Please join a stepper motor to the end of a ball-screw slide. Datum: the slide's end face on the screw's axis, z outward.

Two bearings, 22 outside, lie flush in that face; their inner rings reach 12.5. Something must keep them in: the screw pushes outward with up to 1300 N when the motor stalls. A lock nut, 13 across flats and 4 high, stands on the face. The screw's 6 mm drive end reaches z = 16. M4 threads lie in the face on a square of 47.14.

The motor is NEMA 23: 57 square, pilot 38.1, holes on the same square, shaft reaching 21 from its face. A coupling, 20 x 25, starts at z = 5; its clamp screws are at z = 9 and 26, 6 above the axis, tightened from the left. A deck sheet lies 31 below the axis, and a carriage passes 33 above it. 20 a year.

One aluminium block, milled from both ends and drilled from the left, does three jobs: it spaces the motor, centres it and retains the bearings.

It is 57 square like the motor, which clears deck and carriage, and 38 long. The drive end's 16 plus the motor shaft's 21 then leave 1 mm between the tips. A 38.1 bore takes the motor's pilot and gives the coupling room to turn.

At the slide's end a 3 mm floor remains, with an 18 mm hole. The lock nut passes through it, and the floor bears only on the outer rings. At 1300 N the load is 10.9 N per mm at the bore's wall; with a 9 mm lever, and taken as a cantilever, that is about 65 MPa, well under the alloy's yield.

Four 4.5 holes run right through, so the same long screws hold motor, mount and slide. The pilot centres the motor in the block only: M4 screws in these holes let the block sit up to 0.25 off the screw's axis, where a coupling of this size commonly allows 0.1 to 0.2. So clamp the coupling on both shafts while the four screws are still just loose and the motor's weight is held, and then tighten them crosswise. Two 6 mm holes in the left side let a key reach the coupling.

CAD program (build123d, mm):

```python
"""Motor mount. Its floor keeps the fixed pair of bearings in their seat."""

from build123d import *

CUT = Mode.SUBTRACT
CLEAR = {3: 3.4, 4: 4.5, 5: 5.5, 6: 6.6, 8: 9}


def grid(us, vs):
    return [(u, v) for u in us for v in vs]


def corners(width, height):
    return grid((-width / 2, width / 2), (-height / 2, height / 2))


SCREW_ABUTMENT = 18
MOTOR_W = 57
MOTOR_PILOT = 38.1
MOTOR_HOLES = corners(47.14, 47.14)
MOUNT_L = 38
MOUNT_FLOOR = 3
KEY_PORT = 6
COUPLING_SCREWS = (9, 26)


def rounds(d, z0, z1, spots=((0, 0),), plane=Plane.XY, mode=Mode.ADD):
    """Cylinders square to the plane, from z0 to z1."""
    with BuildSketch(plane.offset(z0)) as sketch:
        with Locations(*spots):
            Circle(d / 2)
    extrude(sketch.sketch, z1 - z0, plane.z_dir, mode=mode)


def holes(d, z0, z1, spots=((0, 0),), plane=Plane.XY):
    rounds(d, z0, z1, spots, plane, CUT)


def pads(width, height, z0, z1, radius=0, spots=((0, 0),), plane=Plane.XY, mode=Mode.ADD):
    """Rectangles with round corners; with a radius of half the shorter side, slots."""
    with BuildSketch(plane.offset(z0)) as sketch:
        with Locations(*spots):
            if 2 * radius == min(width, height):
                SlotOverall(max(width, height), 2 * radius, rotation=90 * (height > width))
            elif radius:
                RectangleRounded(width, height, radius)
            else:
                Rectangle(width, height)
    extrude(sketch.sketch, z1 - z0, plane.z_dir, mode=mode)


with BuildPart() as mount:
    pads(MOTOR_W, MOTOR_W, 0, MOUNT_L, 4)
    holes(SCREW_ABUTMENT, 0, MOUNT_L)
    holes(MOTOR_PILOT, MOUNT_FLOOR, MOUNT_L)  # NEMA 23 pilot
    holes(CLEAR[4], 0, MOUNT_L, MOTOR_HOLES)
    holes(KEY_PORT, -MOTOR_W / 2, 0, grid((6,), COUPLING_SCREWS), Plane.YZ)  # key to the coupling

result = mount.part
```
